Right upper-arm cover for a robot waiter, shoulder to elbow. Datum: floor under the drive axle; x out to the right, y back, z up.

Inside is an aluminium arm plate, x = 172 to 180. It rises over y = 96 to 152 up to z = 924, and runs forward between z = 803 and 835. It offers M4 threads at y = 137, z = 815 and 841, facing out. A steel ear offers one at x = 168, z = 950, facing back at y = 152. The hand's lead comes out through a grommet in the plate, 22 across at y = 114, z = 822, and runs forward at x = 190 into the forearm; keep its way free.

The chest's side is at x = 175 at z = 760, 155 at 880, 129 at 965 and 104 at 1025; don't touch it. The forearm cover begins at y = 48 and is 58 wide and 62 high, centred on x = 175, z = 820. A snap cap closes the elbow: it needs a 56 mm bore at y = 118, z = 828, with an edge to hook behind 13 in from the outer face at x = 210.

The plate carries the tray, so this takes only knocks and wiping. 120 a year.

The cover has to wrap round a plate that is already bolted on, so it is a hollow shell, open toward the chest, that slides on from the side. With its inner web and collar it would need a complicated mould. At 120 a year I print it in resin, 3 mm thick, then sand and paint it.

Shoulder, elbow and a short link to the forearm are one piece, which leaves no joint to rattle. The link stops 0.3 short of the forearm, and the edge facing the chest keeps 1.5 away.

Two screws go through a 4 mm web that lies on the arm plate. They sit within the elbow's 56 bore, so a key reaches them and the cap then hides them. The third screw sits in a counterbored boss at the back and holds the top. A collar 13 deep round the bore gives the cap its edge.

The part in CadQuery (millimetres):

```python
"""Upper arm right. Here x runs out to the robot's left, so this part lies at negative x."""

import math
import cadquery as cq

SIDES = (1, -1)
CLEAR = {3: 3.4, 4: 4.5, 5: 5.5, 6: 6.6, 8: 9}  # clearance hole for each screw size
SEAM = 0.3
DRAFT = 2
BODY_Y = 103
TORSO = [(600, 95, 80, 80, 2, 2), (675, 157, 130, 153, 2.2, 2), (760, 175, 150, 175, 2.3, 2), (880, 155, 124, 163, 2.3, 2),
         (965, 129, 109, 142, 2.3, 2), (1025, 104, 92, 116, 2.2, 2), (1075, 69, 72, 67, 2, 2)]
ARM_WALL, ARM_GAP = 3, 1.5
SHOULDER_TOP, SHOULDER_X, ARM_SPLAY, ARM_FRONT, ARM_BACK = 1042, 162, 10.5, 84, 160
ELBOW_Y = 118
ELBOW_Z = 828
ELBOW_R = 46
ELBOW_X = 210
ELBOW_HOLE = 56
ELBOW_COLLAR = 13
ELBOW_SCREWS = [(ELBOW_Y + 19, ELBOW_Z + side * 13) for side in SIDES]  # under the cap
SHOULDER_SCREW_Z = 950
LINK_X, LINK_Z, LINK_H = 199, 823, 48
FORE_BACK = 48
CORE_X = 172
CORE_T = 8
ROOT_W = 56
COLUMN_Y = 124
FOOT_T = 8
PLATE_MID = CORE_X - FOOT_T / 2


def row_at(rows, z):
    """The section's sizes at height z, on smooth curves through the rows."""
    k = max(i for i in range(len(rows) - 1) if i == 0 or rows[i][0] <= z)
    a, b, c, d = rows[max(k - 1, 0)], rows[k], rows[k + 1], rows[min(k + 2, len(rows) - 1)]
    step = c[0] - b[0]
    t = (z - b[0]) / step
    return [(1 + 2 * t) * (1 - t) ** 2 * q + t * t * (3 - 2 * t) * r + step * t * (1 - t) * ((1 - t) * (r - p) / (c[0] - a[0]) - t * (s - q) / (d[0] - b[0]))
            for p, q, r, s in zip(a[1:], b[1:], c[1:], d[1:])]


def skin_point(rows, z, angle, way):
    """A point of the front (way -1) or back (way 1) half; angle runs from the left seam to the right one."""
    half, front, back, full_front, full_back = row_at(rows, z)
    depth, full = (front, full_front) if way < 0 else (back, full_back)
    c, s = math.cos(angle), math.sin(angle)
    r = (abs(c) ** full + abs(s) ** full) ** (-1 / full)
    return cq.Vector((half - depth * r * s * math.tan(math.radians(DRAFT))) * r * c, BODY_Y + way * depth * r * s, z)


def section(rows, z, out):
    """The level outline at z of the surface that lies `out` outside the skin."""
    halves, count = [], 16
    for way in SIDES:
        points = []
        for k in range(count + 1):
            angle = math.pi * k / count
            along = skin_point(rows, z, angle + 0.01, way) - skin_point(rows, z, angle - 0.01, way)
            normal = cq.Vector(along.y, -along.x, 0).normalized() * way if 0 < k < count else cq.Vector(math.cos(angle), 0, 0)
            slope = (skin_point(rows, z + 0.5, angle, way) - skin_point(rows, z - 0.5, angle, way)).dot(normal)
            points.append(skin_point(rows, z, angle, way) + normal * (out * math.hypot(1, slope)))
        halves.append(cq.Edge.makeSpline(points, parameters=list(range(count + 1))))
    return cq.Wire.assembleEdges(halves)


def lofted(rows, out, count=16):
    low, high = rows[0][0], rows[-1][0]
    return cq.Solid.makeLoft([section(rows, low + (high - low) * k / count, out) for k in range(count + 1)])


def upper_arm_body(out):
    splay = math.radians(ARM_SPLAY)
    outside = (
        cq.Workplane(cq.Plane(origin=(SHOULDER_X, 0, SHOULDER_TOP), xDir=(0, 1, 0), normal=(math.cos(splay), 0, math.sin(splay))))
        .workplane(offset=out)
        .rect(1000, 1000)
        .extrude(300)
    )
    elbow = cq.Workplane("YZ", origin=(ELBOW_X + out, ELBOW_Y, ELBOW_Z)).circle(ELBOW_R + out).extrude(-80)
    link = (
        cq.Workplane("XZ", origin=(LINK_X - 40, ELBOW_Y, LINK_Z))
        .rect(80 + 2 * out, LINK_H + 2 * out)
        .extrude(ELBOW_Y - FORE_BACK - SEAM - out)
        .edges("|Y")
        .fillet(6 + out)
    )
    return (
        cq.Workplane("YZ", origin=(60, ARM_FRONT - out, ELBOW_Z))
        .rect(ARM_BACK - ARM_FRONT + 2 * out, SHOULDER_TOP + out - ELBOW_Z, centered=False)
        .extrude(ELBOW_X)
        .edges("|X and >Z and >Y")
        .fillet(42 + out)
        .edges("|X and >Z and <Y")
        .fillet(26 + out)
        .cut(outside)
        .faces(">X")
        .edges("not <Z")
        .fillet(9 + out)
        .union(elbow)
        .union(link)
    )


SHOULDER_SCREW = (PLATE_MID, COLUMN_Y + ROOT_W / 2, SHOULDER_SCREW_Z)


def make_upper_arm_left():
    """Upper arm, elbow and link in one cover, open toward the torso."""
    arm = upper_arm_body(0).cut(upper_arm_body(-ARM_WALL)).cut(cq.Workplane(obj=lofted(TORSO, ARM_GAP)))

    # web that is screwed to the core
    web_r = ELBOW_R - 1
    web_h = math.sqrt(web_r**2 - 10**2)
    web = (
        cq.Workplane("YZ", origin=(CORE_X + CORE_T, 0, 0))
        .moveTo(ELBOW_Y + 10, ELBOW_Z - web_h)
        .threePointArc((ELBOW_Y + web_r, ELBOW_Z), (ELBOW_Y + 10, ELBOW_Z + web_h))
        .close()
        .pushPoints(ELBOW_SCREWS)
        .circle(CLEAR[4] / 2)
        .extrude(4)
    )
    arm = arm.union(web)

    # boss on the shoulder plate's ear
    boss = cq.Workplane("ZX", origin=SHOULDER_SCREW).circle(12).extrude(ARM_BACK).intersect(upper_arm_body(-1))
    arm = (
        arm.union(boss)
        .copyWorkplane(cq.Workplane("ZX", origin=SHOULDER_SCREW).workplane(offset=8))
        .cboreHole(CLEAR[4], 8.4, 4, 8)
    )

    elbow = cq.Workplane("YZ", origin=(ELBOW_X, ELBOW_Y, ELBOW_Z))
    collar = elbow.circle(ELBOW_HOLE / 2 + 2.5).extrude(-ELBOW_COLLAR, combine=False)
    hole = elbow.circle(ELBOW_HOLE / 2).extrude(-ELBOW_COLLAR, combine=False)
    return arm.union(collar).cut(hole)


left = make_upper_arm_left()

result = left.mirror("YZ")
```
